We need the lid of an antenna pod on top of a turf robot. It must let satellite and mobile signals through and keep out rain and hose jets (IPX5), in full sun.

Datum: the pod floor's front edge, centreline and top face. The floor is 167 mm long and 130 wide, with corners of 12 mm in front and 10 behind. A foam gasket 3.2 mm wide and 3 mm thick lies along its edge and should be pressed to 2 mm. Four M3 screws, each with a sealing washer under its head, come up through the floor, at 11 and 157 mm from the front and 54 mm either side. Inside, a circuit board spans 42 to 132 mm, is 116 mm wide and lies under 10 mm high. Above it a 90 × 76 mm plate, 28 mm high and centred at 87 mm, carries a patch antenna, 45 mm square, that reaches 39 mm. Keep the lid below 60 mm. Yearly need: 500.

The signals rule out metal and conductive paint, and the sun rules out plain ABS. I mould the cap in ASA with 3 mm walls and about 1° of draft.

All four screws come from below, so the top has no hole. Each meets a boss with a 4 mm hole for a brass M3 insert. The bosses reach the floor itself, while the rim ends 2 mm above it; so the bosses set the gasket's squeeze, however hard the screws are driven.

The outline follows the floor. Low shoulders carry a sloping crown, which rises to about 50 mm and leaves at least 7 mm over the antenna. Its arched top sheds water. The inside corners between the walls are rounded, so that a knock starts no crack in them. A sharp corner where a boss meets the roof could start one too, so each of the four has a 0.5 mm radius round its root. Much more wouldn't fit: behind the rear bosses only 0.8 mm of flat roof is left before the wall's own radius begins. The shallow flutes, corner ribs and side panels are only for looks, and they are cut or raised less than a millimetre, so the wall stays sound.

The part in FreeCAD (millimetres):

```python
"""Pod cap. Its front points to -x; the brief's datum lies at x = -304, y = 0, z = 290."""

import math
import FreeCAD as App
import Part
from FreeCAD import Vector

WALL, DRAFT, LEAST_DRAFT = 3, 1, 0.6
CORNER_R, PAD_R = WALL / 2, 0.5  # inside corners between walls; roots of the bosses, close beside them
GASKET_GAP = 2
POD_HALF, POD_Z = [(-304, -65, 12), (-137, -65, 10)], 287
POD_RIM = POD_Z + WALL + GASKET_GAP
POD_SHOULDER = [(-308, 312), (-215, 323), (-133, 320)]
POD_CROWN = [(-300, 331), (-220, 339.5), (-135, 334)]
CROWN_HALF, CROWN_Z, CROWN_SLOPE = [(-295, -60, 27), (-141, -60, 27)], 311, 33
POD_PANEL, POD_FLUTE_PITCH, POD_HIP = (-267, -161, 308), 8.5, 5
POD_SCREWS = [(x, y) for x in (-293, -147) for y in (-54, 54)]


def cos(degrees):
    return math.cos(math.radians(degrees))


def tan(degrees):
    return math.tan(math.radians(degrees))


def whole(half):
    """The corners of a plan that is symmetric about y = 0, from those of its left half."""
    return half + [(x, -y, r) for x, y, r in reversed(half)]


def oblong(x0, x1, y0, y1):
    return [(x0, y0, 0), (x1, y0, 0), (x1, y1, 0), (x0, y1, 0)]


def bends(corners, inset=0):
    """For each corner (x, y, radius) of an anticlockwise plan moved in by inset: its apex, radius, and the start, middle and end of its arc."""
    found = []
    for before, here, after in zip(corners[-1:] + corners[:-1], corners, corners[1:] + corners[:1]):
        point = Vector(here[0], here[1], 0)
        come = (point - Vector(before[0], before[1], 0)).normalize()
        go = (Vector(after[0], after[1], 0) - point).normalize()
        turn = math.atan2(come.cross(go).z, come.dot(go))
        side, left = math.copysign(1, turn), Vector(-come.y, come.x, 0)
        apex = point + (left + Vector(-go.y, go.x, 0)) * (inset / (1 + come.dot(go)))
        radius = max(here[2] - inset * side, 0.3) if here[2] else 0
        reach = radius * math.tan(abs(turn) / 2)
        centre = apex - come * reach + left * (radius * side)
        middle = centre + (apex - centre).normalize() * radius if radius else apex
        found.append((apex, radius, apex - come * reach, middle, apex + go * reach))
    return found


def plan(corners, z=0, inset=0):
    """A wire at height z: straight sides between rounded corners."""
    arcs, edges, up = bends(corners, inset), [], Vector(0, 0, z)
    for (_, radius, start, middle, end), following in zip(arcs, arcs[1:] + arcs[:1]):
        if radius:
            edges.append(Part.Arc(start + up, middle + up, end + up).toShape())
        edges.append(Part.LineSegment(end + up, following[2] + up).toShape())
    return Part.Wire(edges)


def faceted(rings):
    """A solid with flat sides through rings of corners."""
    sides = [[a[k - 1], a[k], b[k], b[k - 1]] for a, b in zip(rings, rings[1:]) for k in range(len(a))]
    faces = [Part.Face(Part.makePolygon(points + points[:1])) for points in (rings[0], *sides, rings[-1])]
    return Part.Solid(Part.Shell(faces))


def stack(corners, levels):
    """A ruled loft through one plan at several (z, inset)."""
    if any(corner[2] for corner in corners):
        return Part.makeLoft([plan(corners, z, inset) for z, inset in levels], True, True)
    return faceted([[bend[0] + Vector(0, 0, z) for bend in bends(corners, inset)] for z, inset in levels])


def tapered(corners, z0, z1, inset=0, draft=DRAFT):
    """The plan at z0, leaning in toward z1."""
    return stack(corners, [(z0, inset), (z1, inset + abs(z1 - z0) * tan(draft))])


def slab(x0, x1, y0, y1, z0, z1):
    return Part.makeBox(abs(x1 - x0), abs(y1 - y0), abs(z1 - z0), Vector(min(x0, x1), min(y0, y1), min(z0, z1)))


def peg(x, y, z0, z1, d, draft=LEAST_DRAFT):
    """A boss or core pin of diameter d at z0, narrowing up toward z1."""
    return Part.makeCone(d / 2, d / 2 - (z1 - z0) * tan(draft), z1 - z0, Vector(x, y, z0))


def pin(x, y, z0, z1, d):
    return Part.makeCylinder(d / 2, z1 - z0, Vector(x, y, z0))


def boss(x, y, root, tip, d):
    """A drafted boss of diameter d at its tip."""
    return peg(x, y, tip, root, d, -LEAST_DRAFT)


def rib(a, b, root, tip, thickness):
    """A drafted rib from a to b, of that thickness half way up."""
    run = Vector(*b, 0) - Vector(*a, 0)
    grow = abs(tip - root) / 2 * tan(LEAST_DRAFT)
    blade = tapered(oblong(0, run.Length, -thickness / 2, thickness / 2), root, tip, -grow, LEAST_DRAFT)
    blade.Placement = App.Placement(Vector(*a, 0), App.Rotation(Vector(0, 0, 1), math.degrees(math.atan2(run.y, run.x))))
    return blade


def height(crown, x):
    """The smooth curve through the crown's (x, z) points."""
    return sum(z * math.prod((x - u) / (at - u) for u, _ in crown if u != at) for at, z in crown)


def below(crown, drop=0, floor=0, reach=400):
    """All that lies under a crown, lowered by drop."""
    x0, x1 = crown[0][0] - 2, crown[-1][0] + 2
    line = [Vector(x, -reach, height(crown, x) - drop) for x in (x0 + (x1 - x0) * k / 12 for k in range(13))]
    skirt = [line[-1], Vector(x1, -reach, floor), Vector(x0, -reach, floor), line[0]]
    curve = Part.BSplineCurve()
    curve.interpolate(line)
    rim = Part.Wire([curve.toShape(), *(Part.LineSegment(a, b).toShape() for a, b in zip(skirt, skirt[1:]))])
    return Part.Face(rim).extrude(Vector(0, 2 * reach, 0))


def soften(body, radius):
    """Rounds the edges of the top face."""
    face = max(body.Faces, key=lambda f: f.CenterOfMass.z)
    return body.makeFillet(radius, face.OuterWire.Edges)


def blended(body, radius=CORNER_R):
    """The pod's skin with a radius in the inside corner where the crown rises from the shoulder."""
    shoulder = next(f for f in body.Faces if len(f.Wires) == 2)
    foot = min(shoulder.Wires, key=lambda wire: wire.Length)
    return body.makeFillet(radius, foot.Edges)


def common(a, b):
    return a.common(b).Solids[0]


def domed(corners, z0, crown, inset=0, edge=0, draft=DRAFT):
    """A drafted plan from z0 up to a crown, with a rounded top edge; inset gives the room inside a wall."""
    body = common(tapered(corners, z0, max(z for _, z in crown) + 4, inset, draft), below(crown, inset))
    return soften(body, edge) if edge else body


def pod_crown(inset=0):
    levels = [(z, inset / cos(CROWN_SLOPE) + (z - CROWN_Z) * tan(CROWN_SLOPE)) for z in (CROWN_Z - 1, 343)]
    return common(stack(whole(CROWN_HALF), levels), below(POD_CROWN, inset))


def pod_skin(inset=0, shoulder_r=2, crown_r=2.5):
    pod = domed(whole(POD_HALF), POD_Z - bool(inset), POD_SHOULDER, inset, shoulder_r)
    return pod.fuse(soften(pod_crown(inset), crown_r)).removeSplitter()


x0, x1, top = POD_PANEL
side = POD_HALF[0][1]
cap = blended(pod_skin())
panels = common(tapered(oblong(x0, x1, side - 0.8, 0.8 - side), POD_Z, top + 3), below(POD_SHOULDER, 13))  # name panels on both sides
cap = cap.fuse(panels).removeSplitter()
flutes = [slab(x - 1.3, x + 1.3, s * 46, s * 70, 324.5, 345) for x in (x0 + 3 + k * POD_FLUTE_PITCH for k in range(12)) for s in (-1, 1)]
flutes += [slab(-300, -283.5, y - 1.3, y + 1.3, 318, 345) for y in (k * POD_FLUTE_PITCH for k in range(-3, 4))]
cap = cap.cut(Part.makeCompound(flutes).cut(pod_crown(0.9)))
hips = [rib((x, s * y), (x + way * 22, s * (y + 22)), CROWN_Z, 345, POD_HIP) for (x, y, _), way in zip(CROWN_HALF, (1, -1)) for s in (-1, 1)]  # a rib up each corner of the crown
cap = cap.multiFuse([common(common(hip, pod_crown(-0.9)), below(POD_CROWN, 1.5)) for hip in hips]).removeSplitter()
cap = cap.cut(pod_skin(WALL, CORNER_R, CORNER_R))
cap = cap.cut(slab(-320, -120, -80, 80, POD_Z - 1, POD_RIM))
for x, y in POD_SCREWS:  # bosses for M3 inserts; they stop on the pod's floor
    roof = height(POD_SHOULDER, x)
    cap = cap.fuse(boss(x, y, roof - 1.5, POD_Z + WALL, 8)).removeSplitter()
    root = Vector(x, y, roof - WALL)
    cap = cap.makeFillet(PAD_R, [e for e in cap.Edges if e.CenterOfMass.distanceToPoint(root) < 4])  # where it meets the roof
    cap = cap.cut(pin(x, y, POD_Z, POD_Z + WALL + 7, 4))
    cap = cap.cut(peg(x, y, POD_Z + WALL + 6, roof - WALL - 0.5, 3.8))

result = cap
Part.show(result)
```
